- Turns inside an actuator and drives a nut that can't rotate.
- Datum: the point where its axis meets the drive shaft's axis; z runs toward the nut.
- A mitre gear of 8 mm bore sits from z = 9 to 24, with a 3 mm cross pin at z = 18.
- A 10 × 30 × 14 angular bearing sits from z = 30 to 44 and takes thrust both ways. An M10x1 lock nut, 5 mm thick, clamps it from the gear's side.
- Wires pass close beside the screw from z = 47 to 60.
- The nut has a Tr12x3 thread, which works between z = 63 and 201.
- A 12 mm stop washer is screwed to the far end.
- Load: 4,000 N either way with 4.1 N m, at about 120 rpm, greased.
- 2,000 a year.

Thrust has to enter the bearing both ways, so the inner ring is clamped between the lock nut and a solid collar. The collar is 14 mm in diameter and 3 mm wide. I turn the whole screw from 14 mm C45 bar, so that collar and thread are one piece: 4,000 N on the collar's 75 mm² is 53 MPa.

The diameters step up from the gear's end, so everything goes on from there: 7.98 mm for the gear, M10x1, then a seat ground to 10.006 mm.

Between collar and thread a smooth neck of 8.4 mm keeps a turning thread away from the wires. It sees 4,000 / 55.4 = 72 MPa, and 35 MPa of shear from the torque.

The Tr12x3 runs from z = 60 to 205, just past the nut's reach at both ends. An M4 thread in the tip holds the stop washer.

CAD program (OpenSCAD, mm):

```openscad
/* Lead screw. */

$fn = 96;
eps = 0.01;

LEAD_IN = 0.5;
GEAR_X = -41;
MITRE_BACK = 24;
MITRE_PIN = 18;
SHAFT_D = 8;
CROSS_PIN = 3;
THRUST_BEARING = [10, 30, 14];
LOCK_NUT = [16, 5];
BEARING_X = GEAR_X - MITRE_BACK - LOCK_NUT[1] - 1;
RETAINER_X = BEARING_X - THRUST_BEARING[2];
SCREW_D = 12;
SCREW_START = -101;
SCREW_END = -246;
SCREW_NECK_D = 8.4;
SCREW_COLLAR_D = 14;

MITRE_FRONT = 9;
SCREW_L = GEAR_X - SCREW_END;
SCREW_COLLAR = GEAR_X - RETAINER_X;
SCREW_THREAD = GEAR_X - SCREW_START;
SCREW_FIT = THRUST_BEARING[0] + 0.006;  // k5
SCREW_RELIEF = GEAR_X - BEARING_X;
TIP_THREAD = 10;

// A blind thread with the drilled hole under it, going down from the origin.
module tapped(d, pitch, depth) {
    translate([0, 0, -depth])
        cylinder(d = d, h = depth + eps);
    translate([0, 0, -depth - 3 * pitch])
        cylinder(d = d - pitch, h = depth + 3 * pitch + eps);
}

// Gear seat, M10x1 for the lock nut, bearing seat, collar, a smooth neck beside the wires, and the Tr12x3.
module screw_profile() {
    gear = (SHAFT_D - 0.02) / 2;
    nut = THRUST_BEARING[0] / 2;
    neck = SCREW_NECK_D / 2;
    r = SCREW_D / 2;

    polygon([
        [0, MITRE_FRONT + 1],
        [gear - LEAD_IN, MITRE_FRONT + 1],
        [gear, MITRE_FRONT + 1 + LEAD_IN],
        [gear, MITRE_BACK],
        [nut - 0.6, MITRE_BACK],
        [nut, MITRE_BACK + 0.6],
        [nut, SCREW_RELIEF],
        [nut - 0.7, SCREW_RELIEF],
        [nut - 0.7, SCREW_RELIEF + 2],
        [SCREW_FIT / 2, SCREW_RELIEF + 2],
        [SCREW_FIT / 2, SCREW_COLLAR],
        [SCREW_COLLAR_D / 2, SCREW_COLLAR],
        [SCREW_COLLAR_D / 2, SCREW_COLLAR + 3],
        [neck, SCREW_COLLAR + 3],
        [neck, SCREW_THREAD],
        [r, SCREW_THREAD],
        [r, SCREW_L - 1.8],
        [r - 1.8, SCREW_L],
        [0, SCREW_L]
    ]);
}

module screw() {
    difference() {
        rotate_extrude()
            screw_profile();
        translate([0, 0, MITRE_PIN])
            rotate([0, 90, 0])
                cylinder(d = CROSS_PIN, h = 2 * SHAFT_D, center = true);
        translate([0, 0, SCREW_L])
            tapped(4, 0.7, TIP_THREAD);
    }
}

screw();
```
